A slip clutch in a robot's brake needs two equal backing plates, one on each side of a loose wheel. Each plate turns with the shaft and carries a thin friction ring, 32 mm inside and 40 mm outside, bonded to it.

The shaft is 21.96 mm in diameter with a flat 10.4 mm from its axis. One plate rests on a shaft shoulder only 25 mm across. The other is pressed by a disc spring that bears at a radius of 17.3 mm. The clamping force is 118 N, and each plate passes on up to 0.95 N m. The stack is short, so stay under 1 mm of thickness. Dry, inside a closed joint. With two in each of three joints, that makes 18,000 a year.

The plate has to stay flat and keep its grip on the shaft, in under 1 mm. I blank it from spring steel strip, 0.8 mm thick.

Keying is the hard part. The shaft's flat is only about 7 mm wide, so 0.95 N m pushes on its edge with 0.95 / 0.0035 = 270 N, on 0.8 mm of thickness. Soft sheet would wear loose there; hard strip lasts. The bore is 22.1 mm with a matching flat, 0.05 mm clear of the shaft's.

The outside is 40.4 mm, so the friction ring is backed to its edge. On the shoulder side the plate overhangs from 25 mm to the ring. The clamping force bends it with roughly 150 MPa, little for this steel. But it doesn't stay quite flat: a new ring on that side touches at its inner edge and stands about 0.05 mm off at its outer edge. It then grips at a radius of 16 mm instead of 18, about a tenth less. The other ring still grips at 18 mm, so a new clutch slips about a twentieth lower than one with both rings fully bedded. A short run-in won't cure that, as it wears far less than 0.05 mm off the ring. So the slip torque must be measured on the new clutch, with room left for it to creep up by that twentieth as the ring wears. On the other side the spring presses right behind the ring.

One blank serves both sides, so it can't be fitted wrongly before the rings are bonded on.

The model, in build123d:

```python
"""Large friction washer. Keyed on the shaft's flat; it carries a friction ring, on which alone the loose wheel slips."""

from math import cos, radians, sin
from types import SimpleNamespace
from build123d import *

SHOULDER_OFFSET = 135.85
RATIO = 101
TORQUE_CONSTANT = 0.135  # N m an amp
SLANT = 23
GASKET_GAP = 1.3
REGISTER = 0.5
TUBE_STOP = 1
PLATE = 6
BOARD = 1.6
LOW_POST = 8
MID_POST = 15
TOP_POST = 6
TALL_POST = 18
STAR = 1.5
STAR_PLAY = 0.65
WASHER = 0.8
LINING = 0.5
DISC_SPRINGS = 3
SHIM = 0.5
STROKE = 2.5
PIN_LONG = 7.5
PIN_HOLLOW = 5
PIN_INSET = 2.2
ROD_TIP_D = 1.5
SPRING_FITTED = 5.5
HEAD_ANGLE = 258
HEAD = (10, 20, 7)
READER_ANGLE = 204
READER = 2.5
READER_GAP = 0.6
MAGNET_GRIP = 4
MAGNET = 3.5
SHAFT_FLAT = 0.6


def joint_size(**sizes):
    """A joint size, with the levels of its stack along z."""
    j = SimpleNamespace(**sizes)
    j.port = j.step - j.out
    j.nose = j.seam - j.out
    j.gear = j.flange - j.out
    j.seat = j.gear + j.gear_long
    j.floor = j.seat + j.ledge
    j.front = j.seat + j.seal_wide + j.lip
    j.rotor = j.front + j.bearing_wide + 2.5
    j.stator = j.rotor + 2
    j.rear = j.stator + j.stack + j.winding + 1
    j.sleeve = j.rear + j.spigot
    j.deck = j.sleeve + PLATE
    j.clutch = j.deck + 0.5
    j.star = j.clutch + WASHER + LINING
    j.spring = j.star + STAR + LINING + WASHER
    j.disc_high = j.disc_thick + j.dish
    j.clip = j.spring + DISC_SPRINGS * j.disc_high + SHIM
    j.pin = j.star - (STROKE - STAR) / 2 - PIN_LONG
    j.pin_floor = j.pin + PIN_HOLLOW - SPRING_FITTED
    j.pin_r, j.star_r = j.brake_r - PIN_INSET, j.brake_r - ROD_TIP_D / 2 - STAR_PLAY
    j.board = j.deck + LOW_POST
    j.parts = j.board + BOARD
    j.cover = j.parts + MID_POST
    j.generator = j.gear + 3.5
    j.shaft_nose, j.shaft_tail = j.gear + 0.5, j.board + 8
    j.magnet = j.cover - READER - READER_GAP - MAGNET
    j.tube_long = j.magnet + MAGNET_GRIP + j.out - TUBE_STOP
    j.cap = j.mouth + GASKET_GAP / cos(radians(SLANT))
    j.register_r = j.r - REGISTER
    j.amps, j.peak_amps = (round(torque / RATIO / j.efficiency / TORQUE_CONSTANT, 1) for torque in (j.rated, j.peak))
    j.head_r = j.disc_r - 3.4 + HEAD[0] / 2
    j.reader_r, j.reader_screws = j.magnet_r + 3, 2 * j.magnet_r + 1
    for ref, angle in (("J6", j.brake_plug), ("J7", READER_ANGLE), ("J8", HEAD_ANGLE)):
        j.plugs[ref] = (j.plug_r * cos(radians(angle)), j.plug_r * sin(radians(angle)), angle)
    j.coupling_angles = [360 / (j.couplings + 2) * k + side for side in (0, 180) for k in range(1, j.couplings // 2 + 1)]
    return j


LARGE = joint_size(
    name="Large", r=58, out=71.5, step=SHOULDER_OFFSET, seam=8, flat=24, mouth=35,
    cap_wall=2.5, skirt=52, skirt_r=57, skirt_tilt=12.5, top=63, crown_r=47, crown_tilt=5, crown_shift=6,
    post_r=50, posts={45: TALL_POST, 135: TOP_POST, 225: TOP_POST, 315: TALL_POST},
    screw=4, couplings=10, coupling_screw=12, coupling_r=50, port_screw=16,
    inner_r=54, port_r=45, pilot_r=42.5, relief_r=53, port_ring=9, port_thread=10.5, keyhole=9, twist=10,
    flange=7, flange_hub_r=44.5, ledge=13.5, web=6, hub_r=23, sleeve_r=46.5, rib=10,
    gear_size=25, gear_r=55, gear_long=34, gear_ring=22, gear_screws=12, gear_screw_r=51, gear_screw=30, race_r=44,
    spline_r=42.5, spline_wide=10, pitch_r=31.8, outputs=16, output_r=38.5, output_screw=25, generator_long=10.5,
    seal_r=16, seal_wide=4, lip=1.5, bearing="6805", journal_r=12.5, inner_ring_r=14.4, bearing_r=18.5, bearing_wide=7,
    stator_r=42.5, stack=13, winding=5.5, gap_r=31.5, stator_rim=2.2, rotor_r=15, collar_r=17,
    end_r=11, groove_r=10.5, clip_thick=1.2, clip_lug=4.2, shaft_bore_r=7, tube_r=6, tube_wall=1, tube_seal_r=9, tube_seal_wide=3, bundle=3.7,
    spigot=3, plate_r=53.3, plate_flat=46.5, plate_screw_r=49, plate_screw=12, board_r=53, board_hole=32, brake_r=32, star_hub_r=20.5,
    disc_hub_r=15, disc_r=20, magnet_r=14, cover_r=35, cover_flat=27, cover_hole_r=10,
    plugs={"J1": (40, 2.4, 270), "J2": (40, -8, 270), "J3": (38, -24.5, 90), "J4": (39, -18, 90), "J5": (39, 16.5, 0), "J9": (31.4, -13, 0)}, plug_r=39, brake_plug=78,
    free={"J1": 57, "J2": 57, "J3": 68, "J4": 47, "J5": 76, "J6": 17, "J7": 28, "J8": 28, "J9": 52, "tube": 127}, arch=28, motor_arch=28, phase_wire="AWG18",
    lining_r=20, lining_bore=32, disc_d=34.6, disc_bore=22.4, disc_thick=0.5, disc_free=1.2, dish=0.2, disc_newtons=118, shim_r=15, waves=5, wave_thick=0.4, wave_newtons=150,
    rated=100, peak=150, torque=1.4, efficiency=0.75, fuse=12)
OUTWARD = (Align.MIN, Align.CENTER)
j = LARGE

with BuildPart() as washer:
    with BuildSketch():
        Circle(max(j.disc_d / 2, j.lining_r) + 0.2)
        with BuildSketch(mode=Mode.SUBTRACT):
            Circle(j.end_r + 0.05)
            with Locations((j.end_r - SHAFT_FLAT + 0.05, 0)):
                Rectangle(5, 2 * j.end_r, align=OUTWARD, mode=Mode.SUBTRACT)
    extrude(amount=WASHER)

result = washer.part
```
